Under each of a robot's two lamps, one part must hold two motion sensors and secure the lamp's mains lead. Origin on the lamp holder's axis at the deck's underside, x outward.

- The deck is 6 mm thick. Two M4 x 20 bolts at (0, ±20) pass up through it into the holder, whose threads are 12 mm deep.
- The lead arrives from inboard and turns up through a 20 x 13 mm slot centred at x −4. One lamp has a round 5 mm cord, the other two separate 2.4 mm cores. A tug must not reach the terminals.
- Sensors: 32 x 24 mm boards with two screw holes 28.5 mm apart, parts 9 mm deep behind and a 23 mm lens in front. One looks 45° to each side of outward, below the deck.
- Reflected UV-C.
- Ten a year, both alike.

The holder's own bolts can clamp this part too, so the deck needs no further holes for it. A stiff bar, 16 x 54 x 10 mm, joins the bolts. A 10 mm thick jaw runs inboard from it and presses the lead against the deck.

The jaw has three grooves: one for the 5 mm cord and one on each side for the 2.4 mm cores. Either lamp can then use the same part. Each groove is 12% shallower than its lead, which gives the grip. They end 1 mm short of the axis, where the lead turns up.

A 4 mm plate reaches back to two pairs of ears, 5.5 mm wide, set at 45°. The sensors' axes lie 16.5 mm below the deck, so the 23 mm lenses clear it by 5 mm. The ears are 9 mm deep, to match the parts behind the board. It is printed solid in ASA, for UV, on the face that meets the deck.

The part in CadQuery (millimetres):

```python
"""Sensor bracket. z = 0 lies against the top disc; the lamp holder's bolts hold it."""

import cadquery as cq

SWITCH_PILOT = 1.6  # 1.9 thread-forming screw
M4_CLEAR = 4.3
CORD_D, TWIN_D = 5, 2.4  # the left lamp's sheathed cord, and the right lamp's two double-insulated cores
HOLDER_SCREWS = 40
GRIP_X, GRIP_W, GRIP_T, GRIP_SQUEEZE, TWIN_Y = (-30, -1), 22, 10, 0.12, 4.7  # the bracket clamps the lamp's lead against the disc
SENSOR_PLATE_T, BOLT_BAR = 4, (16, 54)
PIR_SCREWS = 28.5
PIR_BACK = 9
PIR_AT, PIR_TURN, EAR_W = (-33, 31, -16.5), 45, 5.5  # each of the four watches a quarter of the room

PIR_SEATS = [
    cq.Plane(
        cq.Location((PIR_AT[0], k * PIR_AT[1], PIR_AT[2]), (0, 0, 1), 90 + k * PIR_TURN)
        * cq.Location((0, 0, 0), (1, 0, 0), 90)
    )
    for k in (-1, 1)
]

bolts, reach = [(0, k * HOLDER_SCREWS / 2) for k in (-1, 1)], (PIR_SCREWS + EAR_W) / 2

# Plate from the bolts to both sensors' ears
corners = [PIR_SEATS[1].toWorldCoords((x, 0, z)).toTuple()[:2] for x, z in ((-reach, 0), (reach, 0), (reach, -PIR_BACK))]
edge = [(0, BOLT_BAR[1] / 2), *corners, (GRIP_X[0], GRIP_W / 2)]
bracket = cq.Workplane("XY").polyline([*edge, *[(x, -y) for x, y in edge[::-1]]]).close().extrude(-SENSOR_PLATE_T)

ear_bottom, ear_top = -EAR_W / 2 - 1, -PIR_AT[2]
for seat in PIR_SEATS:
    ears = (
        cq.Workplane(seat)
        .pushPoints([(k * PIR_SCREWS / 2, (ear_bottom + ear_top) / 2) for k in (1, -1)])
        .rect(EAR_W, ear_top - ear_bottom)
        .extrude(-PIR_BACK)
    )
    pilots = (
        cq.Workplane(seat)
        .pushPoints([(k * PIR_SCREWS / 2, 0) for k in (1, -1)])
        .circle(SWITCH_PILOT / 2)
        .extrude(-PIR_BACK)
    )
    bracket = bracket.union(ears).cut(pilots)

# Stiff bar between the bolts, and the jaw that grips the lamp's lead
bar = cq.Workplane("XY").rect(*BOLT_BAR).extrude(-GRIP_T).edges("|Z").fillet(4)
jaw = cq.Workplane("XY").center(GRIP_X[0] / 2, 0).rect(-GRIP_X[0], GRIP_W).extrude(-GRIP_T)
bracket = bracket.union(bar.union(jaw))

underside = cq.Workplane(cq.Plane(origin=(0, 0, -GRIP_T), xDir=(1, 0, 0), normal=(0, 0, -1)))
bracket = (
    bracket.copyWorkplane(underside)
    .pushPoints(bolts)
    .cboreHole(M4_CLEAR, 2 * 4.5, GRIP_T - SENSOR_PLATE_T)
)

for y, d in ((0, CORD_D), (-TWIN_Y, TWIN_D), (TWIN_Y, TWIN_D)):
    groove = (
        cq.Workplane("XY")
        .center(sum(GRIP_X) / 2, y)
        .rect(GRIP_X[1] - GRIP_X[0], d)
        .extrude((GRIP_SQUEEZE - 1) * d)
    )
    bracket = bracket.cut(groove)

result = bracket
```
